This part carries one side of a one-unit rack console and its pull-out drawer, on either side of the unit; 8,000 are needed a year. Measured back from the front post's face, out from the rack's mid-plane and from mid-height, it meets:
the rack holes (232.55 out, at 0 and ±15.875); a 35 mm high slide against its inner face at 217.5 out, with M4 screws at 76, 300 and 540 back; a strike plate with M3 screws 11 back at ±11.5, whose catch bolt reaches 218.8 out, 2.45 off mid-height; a bracket guide spot-welded to its outer face, with M3 screws at 580 and 594 back, ±9, that run on through the part into standoffs on the switch housing, whose side is 202 out; and, from 431 back, the housing's 1 mm cover with M3 screws 207.5 out, at 440, 564 and 606 back.
The unit may be 43.65 mm high with its cover on, a shoe on the lid reaching 210.5 out must pass under a top flange, and the drawer bends the part with up to 35 N m at the front post, falling to nothing at a rear post up to 798 mm back.

A channel in 2 mm mild steel, blanked, bent and, once the guide is welded on, powder-coated, gives a flat seat for the slide and flanges that resist the bending. Everything is symmetrical about mid-height, so the same piece turned over serves the other side. The catch slot is 15 mm high for that reason: the bolt's offset falls inside it either way up.

The front 429 mm is 43.5 mm high, with flanges reaching in to 207 mm, which puts 3.5 mm of flange over the lid's shoe. From 433 mm back the channel is 41.5 mm high, so the 1 mm cover lies flush on it, and its flanges reach in to 203 mm to take the cover's screws.

Between the two heights only a 35.5 mm web is left, for 4 mm. There the moment is at most 35 x (1 - 431/798) = 16.1 N m, and the stress 16,100 / 420 = 38 MPa. The ear is folded out at the nose. Strike screws are countersunk flush from outside.

The model, in CadQuery:

```python
"""Side frame."""

import cadquery as cq

HEIGHT, EAR_Y, RACK_HOLE_Y, RACK_PITCH = 43.5, 241.3, 232.55, 15.875
MID = HEIGHT / 2
THIN = 1
PLATE = 2
CLEAR_D = 3.2
SINK_D = 4.6
FRAME_Y, FRAME_LIP_Y, FRAME_STEP = 219.5, 207, 429
FRAME_SEAT_Y, FRAME_END = 203, 612  # beside the housing, the flanges lie under its cover
SLIDE_Y = FRAME_Y - PLATE
OUTER_RAIL_X = (76, 300, 540)
BOLT_X = 11
BOLT_W = 8
SIDES = (1, -1)


def block(xs, ys, half):
    """A block between two values on x and y, and as far below the middle as above it."""
    return (
        cq.Workplane("XY", origin=(sum(xs) / 2, sum(ys) / 2, 0))
        .box(xs[1] - xs[0], ys[1] - ys[0], 2 * half)
    )


def channel(xs, lip_y, half, r):
    """Sheet bent to a channel that is open towards the middle, with bends of inner radius r."""
    outer = block(xs, (lip_y, FRAME_Y), half).edges("|X and >Y").fillet(r + PLATE)
    inner = block(xs, (lip_y, SLIDE_Y), half - PLATE).edges("|X and >Y").fillet(r)
    return outer.cut(inner)


def ear(x, start):
    """A rack ear with three slots, EIA-310."""
    plate = block((x, x + PLATE), (start, EAR_Y), MID).edges("|X and >Y").fillet(1.5)
    slots = (
        cq.Workplane("YZ", origin=(x, RACK_HOLE_Y, 0))
        .rarray(1, RACK_PITCH, 1, 3)
        .slot2D(10, 6.8)
        .extrude(PLATE)
    )
    return plate.cut(slots)


web, seat = MID - 2 * PLATE, MID - THIN

# The bend between the side and the ear
bend = (
    cq.Workplane("XY", origin=(0, 0, -web))
    .moveTo(3, SLIDE_Y)
    .lineTo(PLATE, SLIDE_Y)
    .tangentArcPoint((-PLATE, FRAME_Y + PLATE), relative=False)
    .lineTo(-PLATE, FRAME_Y + 3)
    .lineTo(0, FRAME_Y + 3)
    .lineTo(0, FRAME_Y + PLATE)
    .tangentArcPoint((PLATE, FRAME_Y), relative=False)
    .lineTo(3, FRAME_Y)
    .close()
    .extrude(2 * web)
)

frame = (
    channel((3, FRAME_STEP), FRAME_LIP_Y, MID, PLATE)
    .union(block((FRAME_STEP, FRAME_STEP + 4), (SLIDE_Y, FRAME_Y), web))
    .union(channel((FRAME_STEP + 4, FRAME_END), FRAME_SEAT_Y, seat, 1))
    .union(bend)
    .union(ear(-PLATE, FRAME_Y + 2.5))
)

# Openings in the side, from its outer face: local x is the height, local y the length
frame = (
    frame.copyWorkplane(cq.Workplane("ZX", origin=(0, FRAME_Y, 0)))
    .pushPoints([(0, BOLT_X)])
    .slot2D(15, BOLT_W + 2)  # clears the bolt's tip
    .cutBlind(-PLATE)
    .pushPoints([(s * 11.5, BOLT_X) for s in SIDES])
    .cskHole(CLEAR_D, SINK_D, 90, depth=PLATE)  # for M3 screws with small flat heads
    .pushPoints([(0, x) for x in OUTER_RAIL_X])
    .hole(4, PLATE)  # tapped M4
    .pushPoints([(s * 9, x) for x in (580, 594) for s in SIDES])
    .hole(CLEAR_D, PLATE)
)

# Cover screws, through both flanges
frame = (
    frame.copyWorkplane(cq.Workplane("XY", origin=(0, 0, MID)))
    .pushPoints([(x, 207.5) for x in (440, 564, 606)])
    .hole(3)  # tapped M3
)

result = frame
```
